- Ties the sheet-steel shell of a robot's display head to the mast. One at each side, low in the head; 600 a year.
- Datum: centre of the head's rear face; y sideways, x towards the screen, mm.
- The shell's flank is 1.2 thick, inner face at y 96.8.
- The head's back plate fills x 0 to 2. An M4 screw comes from behind through the mast's 3 mm plate and the back plate, at y 81. It is 10 long, and no spanner reaches inside once the head is closed.
- An antenna socket on the back plate comes up to 5.9 mm below the screw's axis.
- Worst load: someone pulls the head with 200 N, and one lug takes it all.

With no way in for a spanner, the lug has to be the nut. I make it a small block of 4 mm S235, welded to the inside of the flank and tapped M4. The screw has 5 mm left after the two plates, so it fills all 4 mm of thread, nearly six turns.

The lug reaches from the flank at y 96.8 in to y 76, 5 mm beyond the screw, and lies flat against the back plate. The pull comes in at the flank, 15.8 mm from the screw: 200 N gives 3.16 N m. The flank's thin sheet can't take that moment, so the lug's inner end braces against the back plate, and the lug bends most at the screw. There the tapped hole leaves a section of 7 x 4 mm, and that makes 169 MPa, 72% of the 235 MPa at which S235 yields. It holds, with a margin of 1.4.

A height of 11 mm puts its lower edge 5.5 mm below the screw, just above the antenna socket. The shape is symmetrical about the screw's axis, so the same piece turned over serves the other side. It is laser-cut, with its inner corners rounded to 2 mm, tapped and tumbled.

The part in FreeCAD (millimetres):

```python
"""Head lug, the left one. The origin is level with the screw's axis, 50 mm below the centre of the head's rear face."""

import FreeCAD as App
import Part
from FreeCAD import Vector

SKIN_T = 1.2
HEAD_W = 196
BACK_T = 2
TAB_W = 11
TAB_T = 4
SIDES = (1, -1)  # left, right
LUG_BOLTS = [(s * 81, 18.5) for s in SIDES]  # heights from the head's lower edge; this pair holds the shell as well


def shell_lug(y, d):
    """Stands in from the shell's flank, on the back plate, and is tapped at y."""
    inner = y - 5
    lug = Part.makeBox(TAB_T, HEAD_W / 2 - SKIN_T - inner, TAB_W, Vector(BACK_T, inner, -TAB_W / 2))
    corners = [e for e in lug.Edges
               if abs(e.CenterOfMass.y - inner) < 1e-6 and abs(e.Length - TAB_T) < 1e-6]
    lug = lug.makeFillet(2, corners)
    hole = Part.makeCylinder(d / 2, 2 * TAB_T, Vector(BACK_T - TAB_T, y, 0), Vector(1, 0, 0))
    return lug.cut(hole)


result = shell_lug(LUG_BOLTS[0][0], 4)
Part.show(result)
```
